Four ink tanks ride side by side in a narrow housing on a carriage that moves up and down, and need a floor to stand on. Each is 50 x 60 mm, weighs 0.35 kg full, and has a 10 mm outlet under it, 16 mm off centre along the row and reaching 14 mm down; they stand 70 mm apart. The housing is 67 mm wide between its front and back walls and 302 mm long inside. M4 screws come through the walls 12 mm below the tanks' undersides: four in front, in line with the tanks, and two behind, in line with the outer ones. Allow 10 g when the carriage meets its buffer. Ink may drip on it; 200 a year.

The shelf must span from wall to wall and offer something to screw into, so it becomes a channel with its legs down. I cut it by laser from 1.52 mm 5052 aluminium, fold it twice and powder coat it against the ink, with the threads masked.

The legs are 21 mm deep. That covers the 14 mm outlets and makes the shelf stiff: at 10 g the tanks press with about 140 N, half of it on the back leg between screws 210 mm apart, which gives some 16 MPa.

Sheet this thin holds no useful M4 thread, so pressed-in nuts sit in the legs, and the screws come from outside. The channel is 285 mm long and leaves room at both ends of the housing. Four 10.4 mm holes take the outlets. They let the tubes leave downward and keep the tanks from sliding about.

CAD program (CadQuery, mm):

```python
"""Tank shelf. The tanks stand on it with their outlets through it"""

import cadquery as cq

SHEET = 1.52
CLINCH = {3: (4.2, 6.3, 1.5), 4: (5.4, 7.9, 2), 5: (6.4, 8.7, 2)}  # self-clinching nut: hole, body, height
HOUSING_LENGTH = 305
HOUSING_THICK = 70
BOX_WIDTH = 175
INSIDE, TANK_WALL = SHEET - BOX_WIDTH, HOUSING_THICK - BOX_WIDTH
HOUSING_MID = HOUSING_LENGTH / 2
TANK_PITCH = 70
TANK_FLOOR = 257
OUTLET_OFF = 16
TANK_X, TANK_Y = TANK_WALL - HOUSING_THICK / 2, [HOUSING_MID + (k - 1.5) * TANK_PITCH for k in range(4)]
COVER_ROWS = (123, 245)


def channel(width, height, radius):
    """A block along the shelf, standing on its low edge, with its two long top edges rounded."""
    return (
        cq.Workplane("XY", origin=(TANK_X, HOUSING_MID, low))
        .box(width, HOUSING_LENGTH - 20, height, centered=(True, True, False))
        .edges("|Y and >Z")
        .fillet(radius)
    )


def holes(plane, origin, points, diameter, depth):
    return cq.Workplane(plane, origin=origin).pushPoints(points).circle(diameter / 2).extrude(depth)


back, low = TANK_WALL - SHEET, COVER_ROWS[1] - 9
width, height = back - INSIDE, TANK_FLOOR - low

shelf = (
    channel(width, height, 2 * SHEET)
    .cut(channel(width - 2 * SHEET, height - SHEET, SHEET))
    .cut(holes("YZ", (INSIDE, 0, 0), [(y, COVER_ROWS[1]) for y in TANK_Y], CLINCH[4][0], SHEET))
    .cut(holes("YZ", (back, 0, 0), [(y, COVER_ROWS[1]) for y in TANK_Y[::3]], CLINCH[4][0], -SHEET))
    .cut(holes("XY", (0, 0, TANK_FLOOR), [(TANK_X, y - OUTLET_OFF) for y in TANK_Y], 10.4, -SHEET))
)

result = shelf
```
